Each rotor blade of a camera helicopter needs a holder that turns about an 8 mm spindle to change pitch, from -4 to +12 degrees, while the blade pulls outward with 3.1 kN. Distances are from the mast. The holder starts at 22 mm and runs on two 8 x 16 x 5 mm bearings; outside the outer one come a 1 mm washer and an 8 x 16 x 5 mm thrust bearing that ends at 61 mm, then a washer and bolt head as far as 68.5 mm. The blade's root is 14 mm thick, with an M5 bolt at 100 mm and a heel of 18 mm radius, about which it folds either way. A pitch arm lies on a face 11 mm from the spindle's axis, with M3 screws at 33 and 44 mm. Make 120 a year.

The pull enters at the blade bolt and must leave through the thrust bearing, so the grip is one tube of 7075-T6, 24 mm outside, turned and bored from bar.

A shoulder at 50 mm pushes on the outer bearing, and through it on the thrust bearing. Both go in from the blade's end, where the bore opens to 16.4 mm beyond the outer bearing's seat. The inner bearing has its own seat at 22 mm.

A 14 mm slot, milled from 72 mm outward, makes the fork. It clears the bolt head by 3.5 mm and the folding heel by 10 mm. The fork is weakest at the bolt hole, where its cheeks have about 79 mm² between them: 3,100 / 79 = 39 MPa.

The blade bolt's head and nut can't bear on the round outside, which falls away by 0.8 mm under the edge of the 8.5 mm head. So each cheek has a milled flat for them, 11 mm from the spindle's axis and from 94 mm to the end. The flats are 9.6 mm wide, and the area at the bolt hole allows for them.

A milled flat at 11 mm carries the pitch arm, and leaves 4.5 mm of wall for its M3 threads.

The model, in CadQuery:

```python
"""Blade grip. Drawn along z, from the mast; the blade bolt lies along x, the pitch arm on +y."""

import cadquery as cq

LEAD_IN = 0.3
CLEAR = {2.5: 2.7, 3: 3.2, 4: 4.3, 5: 5.3, 6: 6.4}  # clearance holes, ISO 273 fine
BEARINGS = {"683": (3, 7, 3), "684": (4, 9, 4), "685": (5, 11, 5), "686": (6, 13, 5), "688": (8, 16, 5), "6800": (10, 19, 5), "6804": (20, 32, 7), "6805": (25, 37, 7)}  # bore, outside, width
SEATS = {size: round(outside - 0.008, 3) for size, (_, outside, _) in BEARINGS.items()}  # N7, in aluminium
BLADE_BOLT = 100
BLADE_ROOT = 14
GRIP_FROM, GRIP_D, GRIP_SHOULDER, GRIP_FORK, GRIP_TO, ARM_SCREWS, ARM_FLAT = 22, 24, 50, 72, 110, (33, 44), 11
BOLT_FLAT, BOLT_FLAT_FROM = 11, 94  # seats for the blade bolt's head and nut


def rod(d, low, high):
    """A diameter on the z axis, between two heights."""
    return cq.Workplane("XY", origin=(0, 0, low)).circle(d / 2).extrude(high - low)


def block(xs, ys, zs):
    """A box between two values on each axis."""
    return cq.Workplane("XY", origin=(min(xs), min(ys), min(zs))).box(
        abs(xs[1] - xs[0]), abs(ys[1] - ys[0]), abs(zs[1] - zs[0]), centered=False
    )


grip = (
    rod(GRIP_D, GRIP_FROM, GRIP_TO)
    .faces("<Z").edges().chamfer(0.5)
    .faces(">Z").edges().chamfer(2.5)
    .cut(rod(13, GRIP_FROM, GRIP_TO))
    .cut(rod(SEATS["688"], GRIP_FROM, GRIP_FROM + 5))
    .cut(rod(SEATS["688"], GRIP_SHOULDER, GRIP_TO))
    .cut(rod(16.4, GRIP_SHOULDER + 6, GRIP_TO))
)
grip = grip.faces("<Z").edges(cq.selectors.RadiusNthSelector(0)).chamfer(LEAD_IN)

grip = grip.cut(block((-BLADE_ROOT / 2, BLADE_ROOT / 2), (-GRIP_D, GRIP_D), (GRIP_FORK, GRIP_TO)))
grip = grip.cut(block((-GRIP_D, GRIP_D), (ARM_FLAT, GRIP_D), (GRIP_FROM, ARM_SCREWS[1] + 6)))
grip = grip.cut(cq.Workplane("XZ").pushPoints([(0, z) for z in ARM_SCREWS]).circle(3 / 2).extrude(-ARM_FLAT))
for s in (1, -1):
    grip = grip.cut(block((s * BOLT_FLAT, s * GRIP_D), (-GRIP_D, GRIP_D), (BOLT_FLAT_FROM, GRIP_TO)))
grip = grip.cut(cq.Workplane("YZ", origin=(-GRIP_D / 2, 0, BLADE_BOLT)).circle(CLEAR[5] / 2).extrude(GRIP_D))

result = grip
```
